- One design is wanted for the outer half of five sideways-rocking joints in a walking robot: waist, two hips, two feet. 50 a year.
- Datum: centre of the mounting face; y along the pivot axis, z toward the joint.
- Inner block: 92 mm over its faces, pivoting at z = 17 on two 13 mm bearings with 15 mm flanges. It must come in and out.
- Cranks stand 4.8 mm proud of the block's faces. Allow 1.75 mm scatter in the side faces' position.
- Each crank's 8 mm roller moves this part through a steel track, 12 wide, 23 long and 2 thick, centred 45 mm beyond the pivot.
- Mounting screws: M3 at (±20, ±29) for waist and hips, M2.5 at (±38, ±42) for feet. They go into self-clinching nuts pressed into this part; both sizes take a 4.2 mm hole.
- At the hips a 30 mm hub passes the centre, with a 5 mm dowel at x = 33.
- Load: 11 N m walking, 19.4 N m drive peak; up to 290 N at a roller.

Five joints share the part, so its base carries every hole pattern and the shop makes a single batch of fifty. It is cut from 2 mm 5052-H32, which folds to an inside radius of one thickness, and bent into a tray.

- The cheeks are 110 mm apart outside. That leaves 7 mm beside the block and 2.2 mm beside the crank, more than the 1.75 mm scatter.
- Both 13.03 mm bearing seats are drilled and reamed in line after bending, since bends alone would not align them.
- Each cheek is a triangle, wide at the base where the moment enters and 78.7 mm high. About 4.5 mm of metal remains beside the track's 12.2 mm wide seat.
- Lips 9 mm high stiffen the base's two open edges.
- The base has a 30.3 mm hub hole and a 5.2 mm dowel hole on both sides, so it fits either way round.
- Each cheek also has four 2 mm holes.

CAD program (CadQuery, mm):

```python
"""Roll yoke."""

import cadquery as cq

SIDES = (-1, 1)
SHEET = 2  # the sheet's thickness
NUT_HOLE_M3 = 4.2
RELIEF = 6  # how far a bend relief reaches in
LASER_PLAY = 0.3  # round what goes into a laser-cut hole
BEARING_D = 13
BEARING_SEAT = BEARING_D + 0.03  # for retaining compound
CRANK_R = 16
SLOT_OVERRUN = 0.5
LINER_W = 12
LINER_SEAT = LINER_W + 0.2
YOKE_W, YOKE_SPAN, YOKE_APEX, YOKE_TIP = 96, 110, 88, 10
YOKE_LIP = 9  # the lowest that the brake bends
YOKE_PIVOT = 17  # above the base
YOKE_MARKS, YOKE_MARK_D = [(i * 15, z) for i in SIDES for z in (7, 35)], 2
YOKE_SCREWS = [(i * 20, j * 29) for i in SIDES for j in SIDES]
ROLL_OFFSET = 34  # from the pivot to the servo's axis
ROLL_SLOT_END = 39.5  # from the pivot: the hard stop
ROLL_SLOT_L = ROLL_OFFSET + CRANK_R + SLOT_OVERRUN - ROLL_SLOT_END
ROLL_SLOT_AT = ROLL_SLOT_END + ROLL_SLOT_L / 2
SOLE_SCREWS = [(i * 38, j * 42) for i in SIDES for j in SIDES]
HUB_D = 30
DOWEL_D = 5
DOWEL_R = 33
DOWEL_HOLE = DOWEL_D + 0.2


def u_section(plane, span, height, sheet):
    """The section of a sheet bent to a U, with an inside radius of one thickness."""
    side = span / 2
    bend = 2 * sheet
    return (
        cq.Workplane(plane)
        .moveTo(-side, height)
        .lineTo(-side, bend)
        .tangentArcPoint((bend, -bend))
        .lineTo(side - bend, 0)
        .tangentArcPoint((bend, bend))
        .lineTo(side, height)
        .lineTo(side - sheet, height)
        .lineTo(side - sheet, bend)
        .tangentArcPoint((-sheet, -sheet))
        .lineTo(bend - side, sheet)
        .tangentArcPoint((-sheet, sheet))
        .lineTo(sheet - side, height)
        .close()
    )


def tray(width, span, height, lip):
    """Two tall flanges, span apart, and on the other two sides a lip between bend reliefs."""
    flat = span / 2 - 2 * SHEET
    reliefs = (
        cq.Workplane("XY")
        .rarray(width, 2 * flat - SHEET, 2, 2)
        .slot2D(2 * RELIEF, SHEET)
        .extrude(lip)
    )
    return (
        u_section("YZ", span, height, SHEET)
        .extrude(width / 2, both=True)
        .cut(cq.Workplane("XY").rect(width, 2 * flat).extrude(SHEET))
        .union(u_section("XZ", width, lip, SHEET).extrude(flat, both=True))
        .cut(reliefs)
    )


half = YOKE_W / 2
cheek = (
    cq.Workplane("XZ")
    .polyline([(-half, 0), (half, 0), (half, YOKE_LIP), (0, YOKE_APEX), (-half, YOKE_LIP)])
    .close()
    .moveTo(0, YOKE_PIVOT)
    .circle(BEARING_SEAT / 2)
    .moveTo(0, YOKE_PIVOT + ROLL_SLOT_AT)
    .slot2D(ROLL_SLOT_L + LINER_SEAT, LINER_SEAT, 90)
    .pushPoints(YOKE_MARKS)
    .circle(YOKE_MARK_D / 2)
    .extrude(YOKE_SPAN / 2, both=True)
    .edges("|Y and >Z")
    .fillet(YOKE_TIP)
)
yoke = (
    cheek.intersect(tray(YOKE_W, YOKE_SPAN, YOKE_APEX, YOKE_LIP))
    .copyWorkplane(cq.Workplane("XY", origin=(0, 0, SHEET)))
    .pushPoints([(0, 0)])
    .hole(HUB_D + LASER_PLAY, SHEET)
    .pushPoints([(i * DOWEL_R, 0) for i in SIDES])
    .hole(DOWEL_HOLE, SHEET)
    .pushPoints(YOKE_SCREWS + SOLE_SCREWS)
    .hole(NUT_HOLE_M3, SHEET)
)

result = yoke
```
